We need a holder for the camera that watches a robot's gripper. It screws into an M12 x 1 hole, 10 mm deep, in the hand's flat front. That face and the hole's axis are your datum.

The hand's axis runs parallel, 40 mm away, and the grip is on it, 228 mm ahead of the face. Round the hand's axis there is a barrel, 45 mm across, up to 53 mm ahead, and then a sleeve with an end collar, 36 mm across, from 56 to 151 mm. From there to 182 mm stands the palm, 22 mm thick and up to 72 mm broad, the full breadth reaching to 165 mm. It rolls with the grip about the hand's axis, and the camera doesn't. The camera must see the grip past all three. On its other side, the forearm passes 19 mm from the hole's axis when the wrist bends.

The camera is 15 mm across and 30 long, with a 5 mm stub, 4 long, and a 2 mm lead behind. Its lamp ring is 22 mm across and 3 deep. It must be turned level after the holder is tight. Rain, -32 to +49 °C; make 40 a year.

The far ends of sleeve and palm decide the length. With the lens 45 mm ahead of the face, enough to house the camera, the line to the grip would pass the sleeve's end at 40 x 77 / 183 = 16.8 mm from the hand's axis, inside its 18 mm radius. With the lens at 80 mm it passes at 40 x 77 / 148 = 20.8 mm and is clear. At the palm's far end it passes at 40 x 46 / 148 = 12.4 mm, which clears the palm's 11 mm by 1.4 mm while a flat side faces the camera.

The view is lost when the grip rolls more than about 28° from there. With the palm broadside, the line passes at 40 x 63 / 148 = 17.0 mm, well inside its 36 mm. No stalk that stops short of the palm cures this, and from further aside a jaw turned toward the camera would hide the grip instead. So with the lens at 80 mm the need is met only within about 28° of either flat side; beyond that, the operator must roll the grip back to see it. A longer stalk would widen this, but not cure it: with the lens at 140 mm, the line passes the palm's far end at 40 x 46 / 88 = 20.9 mm and clears the palm to about 58°, if no jaw hides the grip sooner. The grip would then lie 24° off the camera's axis in place of 15°, and the longer stalk would be easier to knock. The lead engineer has to choose: accept the 28°, have the longer stalk if the camera's view is wide enough, or have a camera that rolls with the grip, on a holder of its own and with a slip ring that also carries its power and picture.

So the holder is a stalk, 19 mm across, with a head of 32 mm over the last 16 mm, where the lamps need it. The head's 16 mm radius keeps 3 mm from the passing forearm and 6 mm from the sleeve.

Everything is round about one axis, so it is turned from 6061 bar and anodised. The camera slides into a 15.1 mm bore from the front, where it can be turned level and then bonded. Behind it a 13 mm bore, narrowing to 6 mm through the thread, takes the lead.

CAD program (CadQuery, mm):

```python
"""Hand camera pod."""

import cadquery as cq

POD_D = 32
POD_L = 45
POD_HEAD = 16
POD_THREAD = 12
CAMERA_D = 15
LAMP_D = 22
STALK_D, STALK_L = 19, 35  # brings the hand's camera forward, so that it sees the grip past sleeve and palm


def half_section(*corners):
    """The outline of a turned piece from corners (r, z) or (r, z, chamfer)."""
    points = []
    for k, corner in enumerate(corners):
        here = cq.Vector(corner[:2])
        if len(corner) == 2:
            points.append(here)
        else:
            for other in (corners[k - 1], corners[(k + 1) % len(corners)]):
                points.append(here + (cq.Vector(other[:2]) - here).normalized() * corner[2])
    return cq.Workplane("XZ").polyline(points).close()


stalk = STALK_L

r, t, lamp, eye, front = POD_D / 2, POD_THREAD / 2, LAMP_D / 2 + 0.05, CAMERA_D / 2 + 0.05, stalk + POD_L
back = [(STALK_D / 2, 0), (STALK_D / 2, front - POD_HEAD), (r, front - POD_HEAD, 3)]

result = half_section(
    (3, -9), (t, -9, 0.7), (t, -2), (t - 0.7, -2), (t - 0.7, 0), *back, (r, front, 1), (lamp, front, 0.3), (lamp, front - 3),
    (eye, front - 3, 0.3), (eye, stalk + 12), (6.5, stalk + 12), (6.5, 4), (3, 4),
).revolve(360, (0, 0, 0), (0, 1, 0))
```
